Five of these stand side by side on a 1,350 mm bed and cut plastic against a rotor, so 200 are needed a year. Rotor knives, 33.5 wide on tracks 33.75 apart, reach radii of 135 and 150 in turn; the middle of each fixed knife faces a 135 track. Tips pass at 0.3. Sideways they may wander by 1.2: 0.1 in their pockets, 0.3 in the bearings and 0.8 as the rotor warms. The bed rises 20° toward the rotor. Measured along and square to it from the rotor's axis, its seat lies 67 below and runs from 140 to a shoulder at 260; the cutting edge belongs 37 below. Holes of 19, 90 apart and 193 from the axis, are reached from below, and two M12 screws in the shoulder, 67.5 to each side of the knife's middle, push it forward. A stalled rotor knife presses with 8,000/0.1353 = 59 kN. Blunt edges are renewed in place.

Two tip radii call for a toothed edge. Gaps 35.9 wide and 15.5 deep let the long knives through with 1.2 at each side, and the teeth between them, 31.6 wide, meet the short ones. The gaps' corners are only 0.5, less than the side gap, so the 0.3 holds right to a rotor knife's corner.

Both long sides are toothed alike and three M16 threads go right through. Turned round or over, the knife offers four edges before it must be ground.

The bed supports a tooth to within 9.6 of its tip. At 30 thick, a stall gives 59,000 × 9.6/4,740 = 120 MPa, before the notch effect of the corners.

The length is 269.2 for a place of 270; that play lets each knife be centred on its tracks. Other holes and slots, 12 wide, hold it in a presetting jig.

D2 keeps an edge. It is milled, stood on edge for the gaps, vacuum hardened and ground all over.

The model, in build123d:

```python
"""Fixed knife, about the middle of its underside: x runs along the rotor, y away from it and z up from the seat. The rotor's axis lies at y = -192.6, z = 67."""

import math
from build123d import *

TRACK = 33.75
RIB_TIP, GROOVE_TIP, GAP = 150, 135, 0.3
SIDE_GAP = 1.2  # beside a long rotor knife: 0.1 for its pocket, 0.3 for the bearing's end play, 0.8 for a rotor 45 K warmer than the bed
KNIFE_W = 33.5
BED_TOP, FIXED_T, FIXED_W, FIXED_L, FIXED_CORNER = -37, 30, 125, 8 * TRACK, 0.5
TOOTH_TIP, TOOTH_ROOT = (math.sqrt((tip + GAP) ** 2 - BED_TOP**2) for tip in (GROOVE_TIP, RIB_TIP))
FIXED_PITCH = FIXED_L / 3
FIXED_PLAY = 0.8
JIG_HOLE, JIG_GRID, JIG_SLOT_L, JIG_SLOT_PITCH = 12, (130, 44), 16, 234  # by these a knife is held in the presetting jig
CUT = Mode.SUBTRACT

with BuildPart() as part:
    with BuildSketch():
        Rectangle(FIXED_L - FIXED_PLAY, FIXED_W)
        with GridLocations(2 * TRACK, FIXED_W, 4, 2):
            RectangleRounded(KNIFE_W + 2 * SIDE_GAP, 2 * (TOOTH_ROOT - TOOTH_TIP), FIXED_CORNER, mode=CUT)
        with GridLocations(JIG_SLOT_PITCH, 0, 2, 1):
            SlotOverall(JIG_SLOT_L, JIG_HOLE, mode=CUT)
    extrude(amount=FIXED_T)
    with GridLocations(FIXED_PITCH, 0, 3, 1):
        Hole(8)
    with GridLocations(*JIG_GRID, 2, 2):
        Hole(JIG_HOLE / 2)

result = part.part
```
